Turning at up to 5,650 rpm, this part carries 7 mN m and 0.5 N of lift between a gear and a quadcopter propeller. Along its axis, with z = 0 at the arm's seam, the gear's 2.02 mm bore runs from -17.6 to -13.7, two bronze bushes of 2.0 mm bore have their outer faces at -13.5 and 10.5, and the propeller's 2.0 mm bore runs from 10.8 to a floor at 21.5, with a flat 0.72 mm off the axis above 15.7 and a 1.2 mm screw square to that flat at 18. It must slide out downward with the gear once the propeller is off, and end above the case's foot at -18.6; we need 400,000 a year.

Everything above the gear has to pass the bushes from below, so the shaft is 1.97 mm over its whole upper length and only its foot is larger. That leaves 0.03 mm of play in the bushes.

At this volume I head it from wire. That forms the 3 mm head, which stops the gear sliding off, and the 2.1 mm knurl, which is a 0.08 mm press in the gear's bore. It is then cross-drilled, hardened and ground where it runs. 420 stainless steel hardens enough to run on bronze and to resist bending in a crash.

A flat 0.7 mm off the axis turns the propeller to the right angle, so the screw finds the 1.3 mm cross hole. That hole leaves about 0.3 mm of steel each side, which is enough: the torque puts only 7 / 1.97 = 3.6 N on each side of the screw. A chamfered top leads the shaft through the bushes.

CAD program (build123d, mm):

```python
"""Propeller shaft."""

from build123d import *

GEAR_HUB = (-17.6, -13.7)
SHAFT_D, SHAFT_TOP, SHAFT_HEAD_D, SHAFT_HEAD_T, KNURL_D = 1.97, 21.5, 3, 0.7, 2.1
FLAT_Y, FLAT_Z = 0.7, 14.5  # the flat on the shaft's top clocks the propeller
PROP_SCREW_Z = 18
CROSS_HOLE_D = 1.3

# The straight knurl under the gear is drawn as a plain band
head, knurl_top = GEAR_HUB[0], GEAR_HUB[1] - 0.5
with BuildPart() as shaft:
    with BuildSketch(Plane.XZ):
        Polygon((0, head - SHAFT_HEAD_T), (SHAFT_HEAD_D / 2, head - SHAFT_HEAD_T), (SHAFT_HEAD_D / 2, head), (KNURL_D / 2, head), (KNURL_D / 2, knurl_top),
                (SHAFT_D / 2, knurl_top + 0.2), (SHAFT_D / 2, SHAFT_TOP - 0.3), (SHAFT_D / 2 - 0.3, SHAFT_TOP), (0, SHAFT_TOP), align=None)
    revolve(axis=Axis.Z)
    with Locations((0, FLAT_Y, FLAT_Z)):
        Box(SHAFT_D, SHAFT_D, SHAFT_TOP, align=(Align.CENTER, Align.MIN, Align.MIN), mode=Mode.SUBTRACT)
    with Locations((0, 0, PROP_SCREW_Z)):
        Cylinder(CROSS_HOLE_D / 2, 2 * SHAFT_D, rotation=(90, 0, 0), mode=Mode.SUBTRACT)

result = shaft.part
```
